- Links a camera cradle to the pitch motor of a drone's gimbal, and turns with the camera.
- z runs along the pitch axis, in mm. The cradle's flat face is at z 34.3; the fixed arm that carries the motor starts at z 55.65. Keep within 30 mm of the axis.
- The motor's rotor is 20 mm across. It comes through the arm and ends at z 45, with three M3 threads on a 12 mm circle, one of them toward the camera's front, and a 6 mm hollow shaft.
- Three M3 x 20 screws come from the cradle's far side, through its 4.76 mm plate, and clamp everything to the rotor.
- Two thin leads arrive through the shaft. One leaves toward the camera's rear. The other feeds a motion sensor, 12 x 6.5 x 3, which must sit here, sheltered.
- Camera and cradle weigh about 0.5 kg; landings reach 3 g.
- 300 a year.

Everything here lies round one axis, so I turn it from 6061-T6 bar. Turning also keeps the two clamped faces square, which sets how true the camera runs.

The screws have 20 - 4.76 = 15.2 mm left beyond the cradle. The drum fills the 10.7 mm between cradle and rotor, which leaves 4.5 mm of thread in the rotor.

On the cradle's side it is a solid neck, 26 mm across, wide enough to seat the cradle firmly round the three screws. On the motor's side it opens into a cup, 43 mm across with a 1.5 mm wall. The cup surrounds the rotor and stops 0.6 mm short of the fixed arm. The motion sensor is glued to its floor, beside the rotor, where the rim shelters it.

A 5 mm slot runs from the centre out through the rear of the neck. It lets the leads out of the hollow shaft, and it also opens the cup's floor under the sensor. The slot and the screw holes are milled last, and the drum is anodised.

CAD program (CadQuery, mm):

```python
"""Pitch drum. Its z runs along the pitch axis, from the gimbal's middle."""

import cadquery as cq

ROLL_ARM_T = 6.35
ROLL_ARM_X = 62
PITCH_D = 43
PITCH_HUB_PCD = 12
DRUM_X, DRUM_NECK, DRUM_FLOOR = 43, 26, 45
DRUM_SLOT = (12.5, 5)
CRADLE_T = 4.76
CRADLE_X = 29.5

DRUM_START, DRUM_END = CRADLE_X + CRADLE_T, ROLL_ARM_X - ROLL_ARM_T - 0.6
DRUM_PROFILE = [(0, DRUM_START), (DRUM_NECK / 2, DRUM_START), (DRUM_NECK / 2, DRUM_X), (PITCH_D / 2 - 0.6, DRUM_X), (PITCH_D / 2, DRUM_X + 0.6), (PITCH_D / 2, DRUM_END),
                (PITCH_D / 2 - 1.5, DRUM_END), (PITCH_D / 2 - 1.5, DRUM_FLOOR), (0, DRUM_FLOOR)]


def drum_slot():
    """From the motor's hollow shaft out through the rear of the neck, and through the floor under the IMU."""
    length, width = DRUM_SLOT
    return cq.Workplane("XY").center(0, length / 2).slot2D(length + width, width, 90).extrude(DRUM_FLOOR)


drum_holes = (
    cq.Workplane("XY", origin=(0, 0, DRUM_START))
    .polarArray(PITCH_HUB_PCD / 2, 30, 360, 3)
    .circle(3.2 / 2)
    .extrude(12)
)

drum = (
    cq.Workplane("XZ")
    .polyline(DRUM_PROFILE)
    .close()
    .revolve(360, (0, 0, 0), (0, 1, 0))
    .cut(drum_slot())
    .cut(drum_holes)
)

result = drum
```
